Each crank handle on a rotary table consists of a threaded pin with a loose grip tube on it. This part locks the pin to the handwheel or crank arm and forms the inner stop for the grip.

- Pin: M12 thread, standing 22 mm out of the wheel's face. Beyond that it is a plain 13.8 mm shank.
- Grip: a plastic tube, 14 mm inside and 18 mm outside, which turns on the shank. Its end should run on a flat steel face.
- No bare thread may be left where fingers go.
- The user pulls with up to 200 N, 66 mm from the wheel's face, in changing directions. The pin must not work loose.
- The pin's head takes an 18 mm spanner; the fitter should need no other size.
- Coolant, chips and oily hands.
- Two handles a table, so 60 a year.

A common M12 nut is about 11 mm high and would leave another 11 mm of the threaded end bare beside the user's fingers. I make the nut 22 mm long, so it covers the thread from the wheel to the shank and ends level with the shank's shoulder. It also holds the grip 22 mm off the wheel, which gives the knuckles room.

It is turned and threaded from 18 mm hexagon bar in C45, then blackened. The bar already has its flats, so nothing needs milling, and the size suits the spanner for the pin's head.

Tightened against the wheel, the nut stretches the pin's thread and so keeps it from turning loose under a pull that changes direction.

Chamfers of 1.5 mm take the corners off both ends. They leave a flat face 18 mm across, the same as the grip, so the tube's end is fully backed and no sharp corner stands next to the hand.

The part in OpenSCAD (millimetres):

```openscad
// Handle nut.

$fn = 96;

HEX_AF = 18;
NUT_L = 22;
PIN_M = 12;
CHAMFER = 1.5;

// A half section as (radius, station) points, with its chamfers.
HANDLE_NUT = [
    [PIN_M / 2, 0],
    [(HEX_AF + 3) / 2 - CHAMFER, 0],
    [(HEX_AF + 3) / 2, CHAMFER],
    [(HEX_AF + 3) / 2, NUT_L - CHAMFER],
    [(HEX_AF + 3) / 2 - CHAMFER, NUT_L],
    [PIN_M / 2, NUT_L]
];

module hexagon(flats, start, end) {
    translate([0, 0, start])
        cylinder(h = end - start, r = flats / 2 / cos(30), $fn = 6);
}

module nut() {
    intersection() {
        rotate_extrude() polygon(HANDLE_NUT);
        hexagon(HEX_AF, 0, NUT_L);
    }
}

nut();
```
